Between a robot's hull and the storage drum of its mast there is a round column that we still need. It carries the drum and everything above it.

Heights are from its foot. It slips over a round aluminium plug, 116.6 mm in diameter and 10 high, with four M4 threads at height 5. At the top the drum's plug, same diameter, reaches down 14 mm from height 183, with M4 threads at 176. All threads are 90° apart, in line top and bottom. The deck surrounds it with a 122 mm hole, and a rubber ring slides on its surface when the deck is lifted.

If the robot slips on to a 20° slope with the mast up, about 40 N·m bends it. A coil of steel band 86 mm across is stored inside. It is in plain view, outdoors, and gets rained on. Rain also runs down inside it on to the lower plug, which has a drain; none may leak from the foot into the hull. Thirty a year.

The plugs and the deck hole call for a thin tube about 120 mm across. Stock 304 tube of 120 × 1.5 mm has a 117 mm bore, which slips over the plugs with 0.2 mm all round, and leaves 1 mm to the deck. Welded tube of this size may be 0.6 mm off in diameter, more than the 0.4 mm of play, and may have a weld bead inside. So pick a length whose bore measures at least 116.8 mm, and grind the bead flush at both ends. It is sawn to 183 mm and drilled. Stainless needs no paint, which the sliding rubber ring would wear off.

Bending is no problem: 40,000 / (π × 59.25² × 1.5) = 2.4 MPa. The screws see more. Two opposite ones share the moment at about 40,000 / 120 = 333 N each, which presses the hole's edge with 333 / (4 × 1.5) = 56 MPa, still low.

Eight 4.5 mm holes, four at height 5 and four at 176, match the threads. The foot goes on with non-setting sealant and its screws with sealing thread locker, or water would seep through the 0.2 mm gap and the holes into the hull.

The model, in FreeCAD:

```python
"""Pedestal."""

import math
import FreeCAD as App
import Part
from FreeCAD import Vector

CLEAR = {3: 3.4, 4: 4.5, 5: 5.5, 6: 6.6, 8: 9}


def polar(radius, angle, centre=(0, 0)):
    return (centre[0] + radius * math.cos(math.radians(angle)), centre[1] + radius * math.sin(math.radians(angle)))


SKIN_T = 3
BELLY_Z = 50
FLOOR_Z = BELLY_Z + SKIN_T
CASE_T = 62
BELLY_GAP = 8  # free height between the hull's floor and the gearcase under the column
MEMBER_Z = FLOOR_Z + BELLY_GAP + CASE_T
MEMBER_T = 6
BASE_Z = MEMBER_Z + MEMBER_T
PEDESTAL_D = 120
PEDESTAL_T = 1.5
DRUM_Z = 312
PEDESTAL_SCREW_Z = (BASE_Z + 5, DRUM_Z - 7)
PEDESTAL_SCREW_ANGLES = range(10, 360, 90)

height = DRUM_Z - BASE_Z
part = Part.makeCylinder(PEDESTAL_D / 2, height)
part = part.cut(Part.makeCylinder(PEDESTAL_D / 2 - PEDESTAL_T, height + 2, Vector(0, 0, -1)))

holes = [
    Part.makeCylinder(
        CLEAR[4] / 2,
        4 * PEDESTAL_T,
        Vector(*polar(PEDESTAL_D / 2 - 2 * PEDESTAL_T, angle), z - BASE_Z),
        Vector(*polar(1, angle), 0),
    )
    for z in PEDESTAL_SCREW_Z
    for angle in PEDESTAL_SCREW_ANGLES
]

result = part.cut(holes)
Part.show(result)
```
